Under the foot of our robot arm a circuit board and its wires lie open. They need a guard, and the arm, 45 kg, must be able to stand on it when it is set down off the robot.

Count heights downward from the foot's face. The foot has a round bay, 138 mm across, that ends at a wall 11 mm above the face. The plate it is bolted to has a hole of the same size and is 20 mm thick. The board is 104 mm across. Three 5.5 mm hexagon standoffs with M3 threads end at 40.6 mm, on a radius of 47 mm, 120° apart. One lies opposite the side where the arm's cable leaves, at about 45 mm. That cable is 8 mm thick and is already plugged in when the guard goes on from below. Inside a dry cabinet; 20 a year.

A deep cup answers most of this. It is 136.8 mm across, so it passes plate and bay with 0.6 mm to spare all round, and its wall of 2.4 mm leaves 132 mm inside for the board. It ends 60 mm below the foot.

The cable decides the next feature. Because it is plugged in first, a hole would not do; a notch 16 mm wide runs down from the open rim, and the cup slides up past the cable.

Three bosses, 11 mm across, meet the standoffs. The arm is set down with a stand of about 12 kg bolted to its foot, which hangs on the cup too. With their weight central, the two put (441 + 118) / 3 = 186 N on each, about 11 MPa under the standoff's end. Leaning on the cup's edge, they put up to 186 × (1 + 2 × 65 / 47) = 700 N on one, about 41 MPa, still under the 45 MPa or so that PA12 bears. If they give by 0.6 mm, the rim meets the bay's wall and shares the load. The M3 heads lie 17 mm deep in the bosses, so the cup sits flat on a floor.

The cup bears the arm's weight, but alone it would let the arm tip. By estimate, 20 kg of links, elbow and wrists lie 145 mm to one side of the base's axis and the shoulder's 11 kg lie 30 mm, however shoulder and elbow are turned: (20 × 145 + 11 × 30) / 45 = 72 mm, and the cup's flat underside reaches only 65 mm. A wider cup would not pass the plate, so a stand is asked of the arm's designer: an aluminium plate 600 mm square and 12 mm thick, with a 156 mm hole that passes cup and cable. It is tapped for the arm's own six M8 screws, which go through the foot's 9 mm holes on their 180 mm circle. Its four corner feet stand 280 mm out both ways and end 58 mm below the foot's face, 2 mm short of the cup. The stand's own 12 kg brings the centre of mass in to 72 × 45 / 57 = 57 mm, so the arm stands on the cup; pushed, or with its links further out, it leans half a degree onto the feet instead of tipping. Even without counting the stand's weight, the 20 kg could then lie √(280² − 72²) × 45 / 20 = 609 mm out in the plane of the arm's swing; folded, with the upper arm upright, they lie far nearer. The stand is bolted on while the arm hangs folded from the hoist. Without it, the arm stays on the hoist. The model below has only the cup; the stand is a piece of its own.

Printed in PA12, cup, bosses and recesses come out in one piece, with no mould for 20 a year.

The model, in OpenSCAD:

```openscad
/*
Base cap. Hangs through the plate under the arm's foot and guards the board there;
it bears the arm's weight when that is set down, and a stand bolted to the foot keeps
the arm from tipping. The arm cable leaves by its notch, toward +x. z points up, and
the foot's face lies at z = -44
*/

$fn = 192;
eps = 0.01;

CLEAR_3 = 3.4;  // ISO 273 medium
BOARD_AT = 16;
BOARD_T = 1.6;
GUIDE_RISE = 12;
GUIDE_T = 2;
PILLAR_ANGLES = [60, 180, 300];
pillar_r = 47;
CAP_WALL = 2.4;
CAP_PLAY = 0.6;
CAP_BOSS = 11;
pillar = 20;
bay = 138;
BASE_CAP_END = -104;
notch = 16;        // width
notch_end = -92;   // the centre of its round end
head_d = 6.6;

wall = -33;
board = wall - BOARD_AT;
boss = board - BOARD_T - GUIDE_RISE - GUIDE_T - pillar;
d = bay - 2 * CAP_PLAY;

module at_pillars() {
    for (angle = PILLAR_ANGLES)
        rotate([0, 0, angle])
            translate([pillar_r, 0, 0])
                children();
}

module shell() {
    r = d / 2;
    inner = r - CAP_WALL;
    top = wall - CAP_PLAY;
    floor_z = BASE_CAP_END + CAP_WALL;

    rotate_extrude()
        polygon([
            [0, BASE_CAP_END],
            [r - 3, BASE_CAP_END],
            [r, BASE_CAP_END + 3],
            [r, top - 1],
            [r - 1, top],
            [inner, top],
            [inner, floor_z + 2],
            [inner - 2, floor_z],
            [0, floor_z]
        ]);
}

module cable_notch() {
    rotate([90, 0, 90])
        linear_extrude(d)
            hull()
                for (z = [notch_end, wall])
                    translate([0, z])
                        circle(d = notch);
}

module screw_hole() {
    translate([0, 0, boss - CAP_WALL - eps])
        cylinder(d = CLEAR_3, h = CAP_WALL + 2 * eps);
    translate([0, 0, BASE_CAP_END - eps])
        cylinder(d = head_d, h = boss - CAP_WALL - BASE_CAP_END + eps);
}

difference() {
    union() {
        shell();
        at_pillars()
            translate([0, 0, BASE_CAP_END])
                cylinder(d = CAP_BOSS, h = boss - BASE_CAP_END);
    }
    cable_notch();
    at_pillars() screw_hole();
}
```
